This white cover wraps the upper half of a serving robot's base and takes knocks from shoes and chairs. Datum is the floor midway between the drive wheels. Its outline continues the lower cover's oval, 372 x 456 mm at 128 mm height. Below, a black trim's edge lies at 170 mm behind, 108 mm along the sides and 90 mm just ahead of them; in front, a sensor's slot reaches up to 166 mm. Above, the deck cover starts at 237 mm, and the edge rises to 280 mm in front, where a column cover stands on it with a moulding stub 15 x 1.4 mm on its underside. M4 spacers end 5.4 mm inside the oval: 156 mm behind at 192 mm height, 88 mm ahead at 172 mm, each on both sides, and in the middle of the rear at 218 mm. A round-ended port, 100 x 46 mm, is centred 168 mm up in the rear. 3,000 a year.

A closed ring with sunk screw seats and a wavy edge suits injection moulding, here in white ABS with a 3 mm wall for the knocks. Both faces narrow upward by 1 degree, so the cavity leaves upward and the core downward.

The mould parts along both edges, which follow the trim below and the deck above. The port cuts a notch into the rear edge.

Each of the five screws gets a flat pad inside, 5.4 mm under the oval, where its spacer ends. The pads run on up to the shell's top, because a pad that stopped short would lock the core. Outside, the heads sit in seats whose floors lie 3.3 mm under the oval. The shell's face has narrowed by 1.2 to 1.6 mm at these heights, so the seats are only 1.7 to 2.1 mm deep, and the rounded tops of the M4 button heads, 2.2 mm high, stand 0.1 to 0.5 mm proud. Seats and holes flare toward the side, or toward the rear for the fifth, so that slides can draw.

A pocket 0.8 mm deep in the front of the top edge clears the column cover's stub. A rim hides it, 1.05 mm thick at its foot and 0.85 mm at its top, since the pocket widens upward.

The part in CadQuery (millimetres):

```python
"""Upper shell."""

import math
import cadquery as cq

CLEAR = {3: 3.4, 4: 4.5, 5: 5.5, 6: 6.6}
BASE_A, BASE_B, BASE_N = 186, 228, 2.7  # half width, half length and fullness of the oval
NOSE_N, NOSE_TOP_N = 2.55, 2.3  # its front half is leaner, most of all under the column
WAIST_Z, SHELL_DRAFT, SHELL_WALL = 128, 1, 3  # both white shells narrow away from the waist
DECK_SEAM_Z = 237
DECK_RIM_Z = 280
SLOT_Z1 = 166
HORN_Y = -140
UPPER_EDGE = [(260, 170), (126, 170, 40), (88, 108, 12), (-42, 108, 4), (-60, 90, 4), (-94.5, 90, 8), (-145, SLOT_Z1, 6), (-260, SLOT_Z1)]
DECK_EDGE = [(260, DECK_SEAM_Z), (-88, DECK_SEAM_Z, 160), (HORN_Y, DECK_RIM_Z), (-260, DECK_RIM_Z)]
PORT_Z, PORT = 168, (100, 46)  # opening for the switches and the charging socket
SHELL_SCREWS = [(156, 78, 192), (-88, 68, 172)]  # each side: y, z in the lower shell, z in the upper
REAR_SCREW_Z = 218
PAD_DEPTH = 5.4
SEAT_DEPTH = 3.3
GATE_POCKET, GATE_POCKET_RIM = (18, 3, 0.8), 1.1  # in the upper shell's top edge, behind a rim: it clears the stub of the column front's gate
COLUMN_ROWS = [
    (HORN_Y, DECK_RIM_Z, 0, 153.6, 85.4, 26, 19, 1, NOSE_TOP_N),
    (-157, 295, 0, 141, 67.7, 30, 9, 0.86, 2.48),
    (-170, 316, 0, 127, 53.6, 35, 3, 0.66, 2.74),
    (-178, 348, 0, 114.5, 43.5, 39, 0, 0.43, 3.04),
    (-181, 398, 0, 105, 37, 41, 0, 0.2, 3.34),
    (-181, 460, 0, 99.5, 32, 42, 0, 0.06, 3.52),
    (-178, 535, 0, 96, 29.5, 43, 0, 0, 3.6),
    (-174, 600, 0, 93.5, 29, 43, 0, 0, 3.6),
    (-168.5, 685, 0, 91.5, 29, 43, 0, 0, 3.6),
    (-161.5, 790, 0, 90, 29, 42, 0, 0, 3.6),
    (-154, 860, 0, 89.5, 30, 39, 0, 0, 3.6),
    (-146, 905, 5, 89, 33, 37, 0, 0, 3.5),
    (-135, 945, 14, 89, 48, 37, 0, 0, 2.7),
    (-122, 981, 28, 89, 54, 38, 0, 0, 2.1),
    (-104, 1011, 45, 89, 54, 37, 0, 0, 2.1),
]
SIDES = (1, -1)
REAR = (0, 1, 0)


def oval(a, b, n, front=None, count=24):
    """Points of the left half of a full oval, front to rear; front: (b, n) if that half differs."""
    points = []
    for k in range(count + 1):
        across, along = math.sin(math.pi * k / count), -math.cos(math.pi * k / count)
        length, power = front if front and along < 0 else (b, n)
        r = (abs(across) ** power + abs(along) ** power) ** (-1 / power)
        points.append((a * r * across * (0 < k < count), length * r * along))
    return points


def ring(half):
    """A closed curve through the points of its left half and their mirror images."""
    edges = []
    for points, way in (([cq.Vector(*p) for p in half], 1), ([cq.Vector(-p[0], *p[1:]) for p in half[::-1]], -1)):
        ends = [cq.Vector(way * abs(points[1].x), 0, 0), cq.Vector(-way * abs(points[-2].x), 0, 0)]
        edges.append(cq.Edge.makeSpline(points, tangents=ends, parameters=[float(k) for k in range(len(points))], scale=False))
    return cq.Wire.assembleEdges(edges)


def side_of(edge, z):
    """All between an edge of the side view and the level z."""
    corners = [p[:2] for p in edge] + [(edge[-1][0], z), (edge[0][0], z)]
    body = cq.Workplane("YZ").polyline(corners).close().extrude(300, both=True)
    for y, height, radius in (p for p in edge if len(p) > 2):
        body = body.edges(cq.selectors.NearestToPointSelector((0, y, height))).fillet(radius)
    return body


def base_oval(inset, nose=NOSE_N):
    return oval(BASE_A - inset, BASE_B - inset, BASE_N, (BASE_B - inset, nose))


def shell_oval(z, depth):
    """Plan of the upper shell, depth under its surface."""
    lean = (z - WAIST_Z) * math.tan(math.radians(SHELL_DRAFT))
    share = (z - WAIST_Z) / (DECK_RIM_Z - WAIST_Z)
    return halfway_at(base_oval(lean + depth), base_oval(lean + depth, NOSE_TOP_N), share)


def halfway_at(first, second, share):
    return [(p[0] + (q[0] - p[0]) * share, p[1] + (q[1] - p[1]) * share) for p, q in zip(first, second)]


def shell_cone(depth, z0, z1):
    rings = [ring([(x, y, z) for x, y in shell_oval(z, depth)]) for z in (z0, z1)]
    return cq.Workplane(obj=cq.Solid.makeLoft(rings, True))


def on_oval(side, x=None, y=None, rear=True):
    """A place on the base's oval at floor level, given by x or by y: z points out of the wall, y up."""
    n = BASE_N if (rear if y is None else y > 0) else NOSE_N
    if y is None:
        y = BASE_B * (1 - (x / BASE_A) ** n) ** (1 / n) * (1 if rear else -1)
    else:
        x = BASE_A * (1 - (abs(y) / BASE_B) ** n) ** (1 / n)
    out = cq.Vector(side * (x / BASE_A) ** (n - 1) / BASE_A, math.copysign((abs(y) / BASE_B) ** (n - 1) / BASE_B, y), 0).normalized()
    return cq.Location(cq.Plane((side * x, y, 0), (-out.y, out.x, 0), out.toTuple()))


UPPER_SEATS = [on_oval(side, y=y) * cq.Location((0, z, 0)) for y, _, z in SHELL_SCREWS for side in SIDES]
UPPER_SEATS.append(on_oval(1, x=0) * cq.Location((0, REAR_SCREW_Z, 0)))


def screw_pad(seat):
    """A flat pad inside a shell; it runs out to the shell's narrow edge, so that the core draws."""
    run = DECK_RIM_Z - 1 - seat.toTuple()[0][2]
    pad = (
        cq.Workplane(cq.Plane((0, -9, 4), (1, 0, 0), (0, 1, 0)))
        .rect(13, 8)
        .workplane(offset=run + 9)
        .rect(13 + run / 25, 8)
        .loft(ruled=True)
    )
    place = seat * cq.Location((0, 0, -PAD_DEPTH)) * cq.Location((0, 0, 0), (1, 0, 0), -0.6)
    return cq.Workplane(obj=pad.val().moved(place))


def seat_pull(seat):
    x = seat.toTuple()[0][0]
    return cq.Vector(math.copysign(1, x), 0, 0) if abs(x) > 1 else cq.Vector(*REAR)


def screw_seat(seat, reach=3):
    # a sunk seat and its hole, both flared toward the side so that a slide draws
    plane, pull = cq.Plane(seat), seat_pull(seat)
    lean = pull.dot(plane.xDir) / pull.dot(plane.zDir)

    def mouth(d, start, end):
        shift, draft = lean * (end - start) / 2, (end - start) / 30
        return cq.Wire.makeEllipse(
            d / 2 + abs(shift) + draft, d / 2 + draft, cq.Vector(shift, 0, end), cq.Vector(0, 0, 1), cq.Vector(1, 0, 0)
        )

    steps = [(8.6, -SEAT_DEPTH, 0.3), (CLEAR[4], -PAD_DEPTH - 0.2, 0.01 - SEAT_DEPTH)]
    cones = [cq.Solid.makeLoft([mouth(d, start, start), mouth(d, start, end)], True).moved(seat) for d, start, end in steps]
    path = cq.Solid.extrudeLinear(mouth(*steps[0]).moved(seat), [], pull * reach)
    return cq.Workplane(obj=path.fuse(*cones))


def port_opening():
    return cq.Workplane("XZ", origin=(0, 300, PORT_Z)).slot2D(*PORT).extrude(100)


def gate_pocket():
    length, width, depth = GATE_POCKET
    y = HORN_Y - COLUMN_ROWS[0][4] + GATE_POCKET_RIM + width / 2
    return (
        cq.Workplane("XY", origin=(0, y, DECK_RIM_Z - depth))
        .rect(length, width)
        .workplane(offset=2 * depth)
        .rect(length + depth, width + depth)
        .loft(ruled=True)
    )


def make_upper_shell():
    core = shell_cone(SHELL_WALL / 2, 80, 290)
    part = shell_cone(0, 80, 290).cut(shell_cone(SHELL_WALL, 80, 290))
    for seat in UPPER_SEATS:
        part = part.union(core.intersect(screw_pad(seat)))
    part = part.cut(side_of(UPPER_EDGE, 0)).cut(side_of(DECK_EDGE, 400)).cut(port_opening()).cut(gate_pocket())
    for seat in UPPER_SEATS:
        part = part.cut(screw_seat(seat))
    return part


result = make_upper_shell()
```
